- Rigid body of a powered hand brace: locks the wrist 20° extended; carries finger hinge, actuator and thumb door.
- Datum: z up the forearm from the lower edge, x toward the back of the hand, y toward the little finger.
- Forearm: 180 mm round, centred at x −6, y 8, with 2 mm padding. Hand: 76 mm wide, 6 mm padding on its back. Palm and thumb stay free.
- Finger frame: axis along y at x 18, z 154; sides at y 8 ± 45; 1.6 mm washers; 5.9 mm journals. Its 22 mm heels must stop 1° past open, under 91 N.
- Actuator bracket: foot 13.2 × 10 mm at x 30, y 0, bent up at both sides with a 3 mm outside radius; M3 screw at z 47, movable to z 7 in 10 mm steps, into a 50 × 7 × 2 mm tapped bar. Load 42 N.
- Thumb door: 3 mm pin along z at x −17.4, y −27.2; opens 140°; 22 N at z 150.
- Joystick: 17 × 22 mm, low on the thumb side.
- Hand strap: 22 mm wide, its 14 mm root sewn to the back at z 112; closes on two 20 × 18 mm hook patches.
- 30 a year, each to one arm.

Every splint follows a different arm, so a mould would serve one piece. Sintered PA12 needs none, and builds shell, hinge arms and rail together. Tumbling smooths it for the skin; a jig reams the pivots in line.

The cuff is 66 mm across outside with a 2.5 mm wall. Inside the padding that leaves 57 mm, or 179 mm round. The palm side is open, with a notch for the ball of the thumb. Under that notch, where the door's hinge pulls, the wall is 4 mm.

Two 5 mm thick arms carry 6 mm bores at the knuckle axis. Buttresses and gussets tie their roots into the shell, and a block on each arm meets the frame's heel.

The bracket sits on a raised rail with five 3.4 mm holes. Two 1.5 mm high ribs, hollowed to fit the bends of its foot and 13 mm apart at their tops, keep it square, and a groove inside takes the tapped bar. Four of the seven door-hinge knuckles belong to the splint. Flat seats take the joystick and a strap round the palm, which holds the hand to the splint.

CAD program (build123d, mm):

```python
"""Splint. The wing is the thumb door."""

import functools
import math
from build123d import *

KNUCKLE_X, KNUCKLE_Z = 18, 154
HAND_Y, KNUCKLE_ROOM = 8, 80  # middle of forearm, hand and finger frame; clear width on the knuckle axis
LUG_T, ARM_T, ARM_R = 5, 5, 6.5
HINGE_WASHER_T, PIVOT_PLAY = 1.6, 0.3
POST_Y = KNUCKLE_ROOM / 2
FRAME_HALF = POST_Y + LUG_T
ARM_Y = FRAME_HALF + HINGE_WASHER_T + PIVOT_PLAY
HEEL_T = 3
STOP_BLOCK, STOP_PAST = [(-2.5, -16), (-6.5, -16), (-6.5, -35), (-1, -35), (-1, -22)], 1  # on each arm, down to its root; degrees past fully open
WALL, SOFT_EDGE = 2.5, 0.6
CUFF_X, CUFF_R, CUFF_H = -6, 33, 60
SPLINT_ROWS = [  # from the top of the cuff: z, x0, x1, y0, y1, fullness
    (CUFF_H, CUFF_X - CUFF_R, CUFF_X + CUFF_R, HAND_Y - CUFF_R, HAND_Y + CUFF_R, 2),
    *[(z, -39, back, HAND_Y - half, HAND_Y + half, fullness) for z, back, half, fullness in ((75, 24, 33, 2), (90, 22.5, 35, 2), (105, 25.5, 39, 2.1), (120, 31, 42, 2.1), (135, 36.5, 44, 2.1))],
]
RIM_Z, RIM_SLOPE = 124, 3
SEAT_DEPTH = 12  # every flat seat runs down into the shell
THUMB_NOTCH = [(-20, 57), (-3, 61), (7, 68), (11, 80), (9, 90), (3, 97), (-11, 100)]  # x, z
NOTCH_DOUBLER, DOUBLER_ARC = [(CUFF_R - 2, 48), (CUFF_R - 2, 80), (CUFF_R - 4, 70), (CUFF_R - 4, 56)], 55  # radius, z; from the hinge round the cuff
LINING_T, LINING_ANGLE, LINING_ARC = 1.5, 315, 60  # above the cuff the wall swells inward between notch and rail, and runs out so far to each side
ULNAR_EDGE = [(-20, 62), (-15, 80), (-10, 102), (-8, 118), (-6, 125), (0, 129)]  # x, z
RAIL_X, RAIL_W, RAIL_FOOT_W, RAIL_DEPTH = 30, 16, 21, 14
RAIL_FIRST_HOLE, RAIL_PITCH, RAIL_HOLES, RAIL_HOLE_D = 7, 10, 5, 3.4
RAIL_KEY_H = 1.5  # two ribs along the row of holes keep the bracket square
RAIL_HOLLOW = (58, 102)  # z; open toward the wrist
NUT_BAR_X = 26.5
NUT_BAR_W = 7
NUT_BAR_T = 2
NUT_BAR_L = RAIL_HOLES * RAIL_PITCH
NUT_BAR_HOLES = [(k - (RAIL_HOLES - 1) / 2) * RAIL_PITCH for k in range(RAIL_HOLES)]
ARM_ROOT_X, ARM_ROOT_Z = 16.5, 120
ARM_LEAN = math.degrees(math.atan2(KNUCKLE_X - ARM_ROOT_X, KNUCKLE_Z - ARM_ROOT_Z))
GUSSET_W, GUSSET_H, GUSSET_L = 6, 10, 11  # inside each arm's root: across the hand, up the arm, along X
BUTTRESS_Z, BUTTRESS_X, BUTTRESS_HALF = 100, (5, 12), 32  # its foot on the shell
HINGE_ANGLE, HINGE_OFFSET = 252, CUFF_R + 4  # round the cuff, and from its centre
HINGE_KNUCKLES, HINGE_PITCH, HINGE_R, HINGE_GAP = 7, 8, 5, 0.5
HINGE_STOP_R, HINGE_STOP_ANGLE = 8, 85  # radial faces that meet with the wing fully open
HINGE_WEB = [(-6.5, 12), (-5.5, 2)]  # from that face back into its leaf: outward, along
HINGE_PIN_D = 3
HINGE_TIGHT_D = 2.97
HINGE_TOP = HINGE_KNUCKLES * HINGE_PITCH
LEAD_IN = 0.3
WASHER_T = 0.8
POST_BORE_D = 6
REAR_EYE_W = 8
BRACKET_T = 1.5
BRACKET_BEND_R = 1.5
BRACKET_H = 10
BRACKET_Z = RAIL_FIRST_HOLE + (RAIL_HOLES - 1) * RAIL_PITCH
BRACKET_GAP = REAR_EYE_W + 2 * (WASHER_T + PIVOT_PLAY)
STICK_ANGLE, STICK_R, STICK_Z = -62, CUFF_R + 2.5, 10
STICK_W = 17
STICK_FLANGE = 5
STICK_PILOT_D = 1.7
STICK_SCREWS = [(x, (STICK_W + STICK_FLANGE) / 2) for x in (-6, 6)]
STRAP_T = 2
ROOT_L, STITCH_D, STITCHES = 14, 1.5, [(x, y) for x in (-3, 3) for y in (-6, 0, 6)]  # a strap's root is sewn through the nylon
HAND_STRAP_TAIL = [(84, 5, 9), 81]
HAND_STRAP = (22, STRAP_T, [ROOT_L, (20, 4, 0), 19, (-144, 3, -45), 59, (-21, 14, 36), 41, *HAND_STRAP_TAIL])
HOOK_PATCH_L, HOOK_PATCH_W = 20, 18
PAST = 150  # how far a cut runs on beyond the piece
UP = (Align.CENTER, Align.CENTER, Align.MIN)
DOWN = (Align.CENTER, Align.CENTER, Align.MAX)


def side_plane(y):
    """Sketch plane at y, with x and z as its axes."""
    return Plane.XZ.offset(-y)


def tangent(angle, radius, z):
    """Place on a cylinder about Z: X runs anticlockwise, Y up, Z outward."""
    return Rot(0, 0, angle) * Plane.YZ.offset(radius).location * Pos(0, z)


def across(side, y):
    """Place on a pivot's axis, y out on that side, with Z pointing outward."""
    return Rot(-90 * side, 0, 0) * Pos(0, 0, y)


CUFF = Pos(CUFF_X, HAND_Y)
HINGE = Rot(0, 0, HINGE_ANGLE) * Pos(HINGE_OFFSET, 0)  # from the cuff's centre
KNUCKLE = Pos(KNUCKLE_X, HAND_Y, KNUCKLE_Z)
NUT_BAR = tangent(0, NUT_BAR_X - NUT_BAR_T, BRACKET_Z - NUT_BAR_HOLES[-1])
STICK = CUFF * tangent(STICK_ANGLE, STICK_R, STICK_Z)
HAND_SEAT = Pos(32, 9, 0) * tangent(6, 0, 112)
TAB_SEAT = Pos(-2, -34, 0) * tangent(-93, 0, 111) * Rot(12, 0, 0)
BACK_SEAT = Pos(23, -26, 0) * tangent(-14, 0, 112) * Rot(12, 0, 0)


def oval(z, x0, x1, y0, y1, fullness, inset=0, lining=0):
    """A limb's section at height z. Fullness 2 is an ellipse, 4 nearly a rectangle."""
    points = []
    for angle in range(180, 540, 15):
        c, s = math.cos(math.radians(angle)), math.sin(math.radians(angle))
        reach = (abs(c) ** fullness + abs(s) ** fullness) ** (-1 / fullness)
        wall = inset + lining * math.cos(math.pi / 2 * min(abs(angle - LINING_ANGLE) / LINING_ARC, 1)) ** 2
        points.append(((x0 + x1) / 2 + ((x1 - x0) / 2 - wall) * reach * c, (y0 + y1) / 2 + ((y1 - y0) / 2 - wall) * reach * s, z))
    return Face(Wire([Edge.make_spline(points, periodic=True, parameters=list(range(25)))]))


@functools.cache
def limb(inset=0):
    """Forearm and hand, as the splint wraps them: the straight cuff, and the flare above it. Inset, it is the room inside, less the lining."""
    sections = [oval(*row, inset=inset, lining=LINING_T if inset and row[0] > CUFF_H else 0) for row in SPLINT_ROWS]
    with BuildPart() as solid:
        loft(sections)
        extrude(sections[0], amount=CUFF_H, dir=(0, 0, -1))
    return solid.part


def bore(d, length):
    """A hole along Z from 0, with a lead-in at both mouths."""
    r = d / 2
    with BuildPart() as hole:
        with BuildSketch(Plane.XZ):
            Polygon((0, 0), (r + LEAD_IN, 0), (r, LEAD_IN), (r, length - LEAD_IN), (r + LEAD_IN, length), (0, length), align=None)
        revolve(axis=Axis.Z)
    return hole.part


def stop_face(angle):
    """Two points on a radius of the wing's hinge."""
    return [(r * math.cos(math.radians(angle)), r * math.sin(math.radians(angle))) for r in (HINGE_PIN_D, HINGE_STOP_R)]


def hinge_leaf(side, own):
    """One leaf's knuckles about the cuff's centre, and the room that the other leaf's knuckles need."""
    with BuildPart() as knuckles:
        for k in own:
            low = k * HINGE_PITCH + (HINGE_GAP / 2 if k else 0)
            high = (k + 1) * HINGE_PITCH - (HINGE_GAP / 2 if k < HINGE_KNUCKLES - 1 else 0)
            with Locations(Pos(0, 0, low) * HINGE):
                barrel = Cylinder(HINGE_R, high - low, align=UP, mode=Mode.PRIVATE)
            add(barrel.chamfer(SOFT_EDGE, None, barrel.edges().filter_by(GeomType.CIRCLE)))
            with BuildSketch(Pos(0, 0, low) * HINGE):
                with BuildLine():
                    Polyline([(x, side * y) for x, y in (*stop_face(HINGE_STOP_ANGLE), *HINGE_WEB)], close=True)
                make_face()
            extrude(amount=high - low, dir=(0, 0, 1))
    with BuildPart() as room:
        with Locations(*[HINGE * Pos(0, 0, (k + 0.5) * HINGE_PITCH) for k in range(HINGE_KNUCKLES) if k not in own]):
            Cylinder(HINGE_R + HINGE_GAP, HINGE_PITCH + HINGE_GAP)
    return knuckles.part, room.part


@functools.cache
def make_splint():
    knuckles, knuckle_room = hinge_leaf(1, range(0, HINGE_KNUCKLES, 2))
    post_bore = bore(POST_BORE_D, ARM_T)
    pin_bore = bore(HINGE_TIGHT_D, HINGE_TOP)
    outside, inside = limb(), limb(WALL)
    with BuildPart() as rail:
        with BuildSketch():
            Polygon((RAIL_X, -RAIL_W / 2), (RAIL_X, RAIL_W / 2), (RAIL_X - RAIL_DEPTH, RAIL_FOOT_W / 2), (RAIL_X - RAIL_DEPTH, -RAIL_FOOT_W / 2), align=None)
        extrude(amount=RIM_Z)
        with BuildSketch():
            with Locations((RAIL_X, 0)):
                Rectangle(RAIL_KEY_H, RAIL_W, align=(Align.MIN, Align.CENTER))
                RectangleRounded(RAIL_W, BRACKET_GAP + 2 * (BRACKET_T + PIVOT_PLAY), BRACKET_T + BRACKET_BEND_R, align=(Align.MIN, Align.CENTER), mode=Mode.SUBTRACT)
        extrude(amount=BRACKET_Z + BRACKET_H / 2)
    with BuildPart() as arm:
        with BuildSketch(Plane.XZ):
            with BuildLine():
                head = CenterArc((KNUCKLE_X, KNUCKLE_Z), ARM_R, -ARM_LEAN, 180)
                Polyline(head @ 1, (ARM_ROOT_X - ARM_R, ARM_ROOT_Z), (ARM_ROOT_X + ARM_R, ARM_ROOT_Z), head @ 0)
            make_face()
        extrude(amount=ARM_T / 2, both=True)
        chamfer(arm.edges().filter_by(Axis.Y, reverse=True).filter_by_position(Axis.Z, ARM_ROOT_Z + 1, 2 * KNUCKLE_Z), LEAD_IN)
    with BuildPart() as splint:
        add(outside)
        add(rail.part)
        # Flat seats for the joystick, and for the hand strap's root and its two patches
        with Locations(STICK * Pos(0, STICK_FLANGE / 2)):
            Box(STICK_W + 2, STICK_W + STICK_FLANGE + 2, SEAT_DEPTH, align=DOWN)
        with Locations(HAND_SEAT):
            Box(ROOT_L, HAND_STRAP[0], SEAT_DEPTH, align=DOWN)
        with Locations(TAB_SEAT, BACK_SEAT):
            Box(HOOK_PATCH_L + 1, HOOK_PATCH_W + 1, SEAT_DEPTH, align=DOWN)
        split(bisect_by=Plane(Pos(0, 0, RIM_Z) * Rot(RIM_SLOPE, 0, 0)), keep=Keep.BOTTOM)
        for side in (-1, 1):
            # Hinge arm, with the block that stops the fingers from being bent back
            with Locations((0, HAND_Y + side * (ARM_Y + ARM_T / 2))):
                add(arm.part)
            with BuildSketch(Plane(KNUCKLE * Rot(0, STOP_PAST, 0) * side_plane(side * ARM_Y).location)):
                Polygon(*STOP_BLOCK, align=None)
            extrude(amount=ARM_Y - FRAME_HALF + HEEL_T, dir=(0, -side, 0))
            # Its buttress, from the arm's root down into the shell
            with BuildSketch(Plane.XY.offset(ARM_ROOT_Z)):
                with Locations((ARM_ROOT_X, HAND_Y + side * (ARM_Y + ARM_T) / 2)):
                    Rectangle(2 * ARM_R, ARM_Y + ARM_T)
            with BuildSketch(Plane.XY.offset(BUTTRESS_Z)):
                with Locations((sum(BUTTRESS_X) / 2, HAND_Y + side * BUTTRESS_HALF / 2)):
                    Rectangle(BUTTRESS_X[1] - BUTTRESS_X[0], BUTTRESS_HALF)
            loft()
            # Gusset in the corner between the two
            with BuildSketch(Pos(ARM_ROOT_X, HAND_Y + side * ARM_Y, ARM_ROOT_Z) * Plane.YZ.location):
                Polygon(*[(0, 0), (0, GUSSET_H), (-side * GUSSET_W, 0)][::side], align=None)
            extrude(amount=GUSSET_L / 2, both=True)
        add(inside, mode=Mode.SUBTRACT)
        # Thicker wall under the thumb's notch, where the wing's hinge pulls
        with BuildSketch(CUFF * Rot(0, 0, HINGE_ANGLE) * Plane.XZ.location):
            Polygon(*NOTCH_DOUBLER, align=None)
        revolve(axis=Axis.Z.located(CUFF), revolution_arc=DOUBLER_ARC)
        # Open palm side, with the notch for the ball of the thumb
        for side, edge in ((-1, THUMB_NOTCH), (1, ULNAR_EDGE)):
            with BuildSketch(side_plane(HAND_Y)):
                with BuildLine():
                    Spline(edge)
                    Polyline(edge[-1], (edge[-1][0], PAST), (-PAST, PAST), (-PAST, -PAST), (edge[0][0], -PAST), edge[0])
                make_face()
            extrude(amount=PAST, dir=(0, side, 0), mode=Mode.SUBTRACT)
        # Fixed leaf of the wing hinge
        with Locations(CUFF * HINGE):
            Box(4 * HINGE_R, 4 * HINGE_R, PAST, align=(Align.CENTER, Align.MAX, Align.CENTER), mode=Mode.SUBTRACT)
        with Locations(CUFF):
            add(knuckle_room, mode=Mode.SUBTRACT)
            add(knuckles)
        with Locations(CUFF * HINGE):
            add(pin_bore, mode=Mode.SUBTRACT)
        with Locations(*[KNUCKLE * across(side, ARM_Y) for side in (-1, 1)]):
            add(post_bore, mode=Mode.SUBTRACT)
        # Row of holes over the nut bar's groove; the rail is hollow above them
        with Locations(*[NUT_BAR * Pos(0, y) for y in NUT_BAR_HOLES]):
            Cylinder(RAIL_HOLE_D / 2, RAIL_DEPTH, align=UP, mode=Mode.SUBTRACT)
        with Locations(NUT_BAR * Pos(0, 0, NUT_BAR_T)):
            Box(NUT_BAR_W + 2 * PIVOT_PLAY, NUT_BAR_L + 2 * PIVOT_PLAY, RAIL_DEPTH, align=DOWN, mode=Mode.SUBTRACT)
        with BuildSketch(tangent(0, RAIL_X - WALL, sum(RAIL_HOLLOW) / 2)):
            RectangleRounded(RAIL_W - 2 * WALL, RAIL_HOLLOW[1] - RAIL_HOLLOW[0], WALL)
        extrude(amount=-RAIL_DEPTH, mode=Mode.SUBTRACT)
        with Locations(*[HAND_SEAT * Pos(*at) for at in STITCHES]):
            Cylinder(STITCH_D / 2, RAIL_DEPTH, align=DOWN, mode=Mode.SUBTRACT)
        with Locations(*[STICK * Pos(*at) for at in STICK_SCREWS]):
            Cylinder(STICK_PILOT_D / 2, SEAT_DEPTH, align=DOWN, mode=Mode.SUBTRACT)
    return splint.part


result = make_splint()
```
